Between gear and output of a small robot joint sits a body whose twist is read by strain gauges. Positions are from the rear face of the main bearing's inner ring, backward positive.

- Bearing ring: bore 38, six M3 screws on a circle of 46, reaching 7 behind the face.
- Gear cup: face at 7, bore 17, boss 29 across and 4 thick, six M3 screws on a circle of 22, entering 8 deep from behind.
- Cable tube, 14 outside, held rigidly and true to the bearing. Its collar stops at 16; the gear's spinning part starts at 19.5.
- A gauge foil, 16 to 37 across, is bonded on the front, 3 ahead of the face.
- Housing bore round it: 53.
- Torque: 12 Nm rated, 37 Nm when the brake's clutch slips.
- The signal must be clear and free of creep.
- 6,000 a year.

The twist must gather in one place, so hub and rim are joined by four spokes only. Four curved slots, 3 wide on a circle of 32 and 73° long between the centres of their ends, leave them about 1.73 wide and 10 high. The slots begin at the edge of the cup's boss, which therefore doesn't stiffen the spokes.

At 12 Nm each spoke carries 12 / (4 × 0.016) = 188 N. The slots' round ends make it narrowest in the middle of its 3 mm length, where bending is nil. Bending peaks about 0.85 mm from there, where the spoke is 2.26 wide: 188 × 0.85 / (10 × 2.26² / 6) = 19 MPa, roughly 260 microstrain for the gauges. Shear in the middle reaches 1.5 × 188 / (1.73 × 10) = 16 MPa, or 300 microstrain at 45°.

I count on about 250 microstrain for a clear signal. Slots of 68° would leave the spokes 3.1 wide, and give only 100 microstrain from bending and 170 from shear. At 37 Nm bending and shear make 58 and 50 MPa, far below yield in 7075-T6. That alloy's high elastic limit is why I take it for a measuring spring.

The body is turned, then drilled and slotted. A 37.99 spigot centres it in the bearing and a 16.99 spigot centres the cup. The second runs on as a 16 mm sleeve to the tube's collar. The bore is 13.96, so the tube is pressed in over 19 mm, and I turn it in one chucking with the bearing's spigot to keep the tube true.

The model, in CadQuery:

```python
"""Small torque sensor. z = 0 is the middle of the main bearing, 6 ahead of its inner ring's rear face, and +z points forward: the brief's position p lies at z = -6 - p."""

from math import cos, radians, sin
import cadquery as cq

GEAR_PLAY = 0.01  # of the pilots that centre a strain wave gear
BEARING_HALF = 6
SENSOR_FRONT = -3
SENSOR_BACK = -13
SPOKES = 4
CUP_PILOT, PILOT_LENGTH = 17, 3
TUBE_DIA = 14
TUBE_SLEEVE, SLEEVE_BACK, TUBE_PRESS = 16, -22, 0.04  # the tube is pressed into the sensor, whose bore is turned in one chucking with the bearing's spigot

# Sizes across are diameters.
bore = 38  # crossed roller bearing
inner_circle = 46
screw = 3
inner_screws = 6
sensor = 52  # torque sensor
window_circle = 32
window = 3
cup_circle = 22  # strain wave gear
cup_screw = 3
cup_screws = 6
WINDOW_ARC = 73  # between the centres of a slot's ends; the small sensor's spokes are left 1.73 wide, for a clear signal

PILOT_BACK = SENSOR_BACK - PILOT_LENGTH


def polar(radius, angle):
    return radius * cos(radians(angle)), radius * sin(radians(angle))


def sensor_window(middle):
    """A curved slot with round ends, through the sensor's web."""
    start, end = middle - WINDOW_ARC / 2, middle + WINDOW_ARC / 2
    inner, outer = (window_circle - window) / 2, (window_circle + window) / 2
    return (
        cq.Workplane("XY", origin=(0, 0, SENSOR_BACK))
        .moveTo(*polar(inner, start))
        .threePointArc(polar(inner, middle), polar(inner, end))
        .tangentArcPoint(polar(outer, end), relative=False)
        .threePointArc(polar(outer, middle), polar(outer, start))
        .tangentArcPoint(polar(inner, start), relative=False)
        .close()
        .extrude(SENSOR_FRONT - SENSOR_BACK)
    )


# One spigot centres it in the main bearing, the other centres the flexspline and runs on as a sleeve for the cable tube.
blank = (
    cq.Workplane("XY", origin=(0, 0, SENSOR_BACK))
    .circle(sensor / 2)
    .extrude(-BEARING_HALF - SENSOR_BACK)
    .edges("%CIRCLE")
    .chamfer(0.3)
    .faces(">Z")
    .workplane()
    .circle((bore - GEAR_PLAY) / 2)
    .extrude(SENSOR_FRONT + BEARING_HALF)
    .faces("<Z")
    .workplane()
    .circle((CUP_PILOT - GEAR_PLAY) / 2)
    .extrude(PILOT_LENGTH)
    .faces("<Z")
    .workplane()
    .circle(TUBE_SLEEVE / 2)
    .extrude(PILOT_BACK - SLEEVE_BACK)
    .faces(">Z")
    .workplane()
    .hole(TUBE_DIA - TUBE_PRESS)
    .faces("<Z or >Z")
    .edges()
    .chamfer(0.3)
)

# Screw holes to the bearing's inner ring and to the cup
result = (
    blank.faces(">Z")
    .workplane(origin=(0, 0, SENSOR_FRONT))
    .polarArray(inner_circle / 2, 0, 360, inner_screws)
    .hole(screw)
    .faces(">Z")
    .workplane(origin=(0, 0, SENSOR_FRONT))
    .polarArray(cup_circle / 2, 180 / cup_screws, 360, cup_screws)
    .hole(cup_screw)
)

for k in range(SPOKES):
    result = result.cut(sensor_window(45 + 360 * k / SPOKES))
```
